- Two of these, 280 mm apart, carry a 3 kg sealed computer beside a rover's mast leg.
- Each sits on the flat of a tube clamp (datum: the flat's centre). The flat is 42 mm long and 20 mm wide, with M5 threads 9.5 mm deep at x = ±14.
- The computer's foot lies 30 mm above the flat. It spans x = 4 to 80, and takes M5 screws from outside at x = 32 and 62.
- The computer goes on last and covers part of the clamp's flat.
- Jolts of 3 g put 45 N on each bracket, centred at x = 42 and 105 mm above the clamp's flat.
- Outdoors; 6 a year.

A bent sheet bracket would need two bends and nuts on its hidden side. A solid block needs neither. I saw it from 6061 flat bar, 96 × 20 × 30 mm: as wide as the clamp, as high as the computer's stand-off, and long enough to reach past both of its screws.

One of the clamp screws ends up under the computer, so its head has to disappear. Both heads sit in counterbores 10 mm across and 8 mm deep. This leaves 22 mm to clamp, and an M5 × 30 screw then has 8 mm of thread in the clamp.

The computer's screws go into M5 threads 12 mm deep. The load is slight. A sideways jolt is the worst: 45 N × 105 mm = 4.7 N m tips the block over the edge of the flat, 35 mm from the far clamp screw, and pulls that screw with 135 N. Tightening alone pulls an M5 screw with about 5 kN. The block is tumbled and anodised black.

CAD program (CadQuery, mm):

```python
"""Computer bracket."""

import cadquery as cq

CLEAR = {3: 3.4, 4: 4.5, 5: 5.5, 6: 6.6, 8: 9, 10: 11, 12: 13}
PITCH = {3: 0.5, 4: 0.7, 5: 0.8, 6: 1, 8: 1.25, 10: 1.5, 12: 1.75}
CLAMP_W = 20
CLAMP_MOUNT = 14
BLUE_STAND_OFF = 30
BLUE_SCREWS = (32, 62)
BLUE_BRACKET = (-22, 74)


def tap(m, depth):
    """A blind thread, with its pilot hole three pitches deeper."""
    core, end = round(m - PITCH[m] + 0.001, 1), depth + 3 * PITCH[m]
    return (
        cq.Workplane("XZ")
        .polyline([
            (0, 0),
            (m / 2, 0),
            (m / 2, -depth),
            (core / 2, -depth),
            (core / 2, -end),
            (0, -end - 0.3 * core),
        ])
        .close()
        .revolve(360, (0, 0, 0), (0, 1, 0))
    )


MOUNT_HOLES = ((-CLAMP_MOUNT, 0), (CLAMP_MOUNT, 0))


def make_computer_bracket():
    bracket = (
        cq.Workplane("XY")
        .box(BLUE_BRACKET[1] - BLUE_BRACKET[0], CLAMP_W, BLUE_STAND_OFF, centered=(False, True, False))
        .translate((BLUE_BRACKET[0], 0, 0))
    )
    bracket = (
        bracket.faces(">Z")
        .workplane(origin=(0, 0, BLUE_STAND_OFF))
        .pushPoints(MOUNT_HOLES)
        .cboreHole(CLEAR[5], 10, 8)
    )
    for x in BLUE_SCREWS:
        bracket = bracket.cut(tap(5, 12).translate((x, 0, BLUE_STAND_OFF)))
    return bracket


result = make_computer_bracket()
```
